Each fork post on our launch cradle stands on a cross shelf and splays outwards. Its foot needs support against sideways bending.

Datum: the centre of the post's foot, on the shelf's top face. The shelf is a 40 mm box running across the cradle, centred fore and aft on the datum. The post is a 40 × 40 × 2 mm box, splayed 18.3° outboard and leaning back 14.8°. Both are aluminium 6061. A stop block, 25 mm high, is already on the shelf, from 25 to 55 mm inboard and from 19 mm behind to 6 mm ahead of the datum. A moving bar lands against its front, so the space ahead of it must stay free.

As the ship rolls, allow 113 N sideways at the fork, 533 mm above the shelf: 60 N m. Salt spray. Left and right are both needed, up to 120 a year in all.

The stop block sits exactly where a plain triangle would stand, and the bar rules out the space in front. So the gusset bridges the block: a triangular plate with a notch 25 mm high, standing near the shelf's rear edge and leaning back with the post.

Its foot lands on 40 mm of shelf inboard of the block, from 60 to 100 mm from the datum. Its outer edge follows the post's splay to about 126 mm above the shelf. With about 80 mm between foot and post, 60 N m becomes 750 N, or 5 MPa on the 40 × 4 mm foot. The weakest section is the neck between the notch's inboard corner and the sloping edge, 16 mm wide. The 750 N passes 14 mm from its middle, which makes 64 MPa in bending and 9 MPa direct, 73 MPa in all. 6061-T6 keeps about 110 MPa beside a weld, so the neck holds.

I cut it from 4 mm 6061-T6, which welds to both neighbours. It meets the post's side within about a millimetre of the rear wall, where the thin box is stiff. A flat plate has no hand, so the same piece turned over serves the other side.

The model, in CadQuery:

```python
"""Arm gusset. It stands on the shelf, astride the stop block, against the inner face of an arm post.

It is drawn flat, as for the left post: x runs outboard from the cradle's centre line, so the datum is at x = 220;
y runs up the leaning plate, whose foot is at y = 4.5; z runs forward from its rear face.
"""

import math
import cadquery as cq

DATUM = (1241, 0, 1785)
CLIMB = 20
RAIL_HEIGHT, RAIL_SLOPE = 627, 11
AIR = cq.Location(DATUM, (0, -CLIMB, 0))
RAIL = cq.Location((0, 0, RAIL_HEIGHT), (0, -RAIL_SLOPE, 0))
BOOM_Y = 377
BOOM_Z = 11
LAUNCH_PIN_X = -1778
CHORD = (40, 40, 2)
WEB = (25, 25, 2)
CRADLE_Y = 180
CRADLE_IN = CRADLE_Y - CHORD[0] / 2
ARM_FOOT = (-195, 220, 100)
ARM_HEAD = (12, -12)
ARM_GUSSET, ARM_GUSSET_T, ARM_GUSSET_BACK = (120, 135), 4, 17  # toe's x and top's y; thickness; rear face behind the post's axis
FORK_DEPTH = 100
FORK_BRIDGE = (56, 10)

SIDEWAYS = cq.Vector(0, 1, 0)

HALF = CHORD[0] / 2
FORK_AT = cq.Vector(*(RAIL.inverse * AIR * cq.Location((LAUNCH_PIN_X, BOOM_Y, BOOM_Z))).toTuple()[0])
ARM_RUN = FORK_AT + cq.Vector(*ARM_HEAD, -FORK_DEPTH - FORK_BRIDGE[1]) - cq.Vector(*ARM_FOOT)
ARM_FACE = SIDEWAYS.cross(ARM_RUN)

toe, high = ARM_GUSSET
foot = ARM_GUSSET_BACK * ARM_FACE.z / ARM_FACE.x
splay = math.asin(ARM_RUN.y / ARM_RUN.Length)
clear = foot + WEB[1]


def post(up):
    """A point of the post's inner face, at this height."""
    return (ARM_FOOT[1] - HALF / math.cos(splay) + up * math.tan(splay), up)


gusset = (
    cq.Workplane("XY")
    .polyline(
        [
            (toe, foot),
            (CRADLE_IN, foot),
            (CRADLE_IN, clear),
            post(clear),
            post(high),
            (post(high)[0] - 5, high),
            (toe, foot + 6),
        ]
    )
    .close()
    .extrude(ARM_GUSSET_T)
)

result = gusset
```
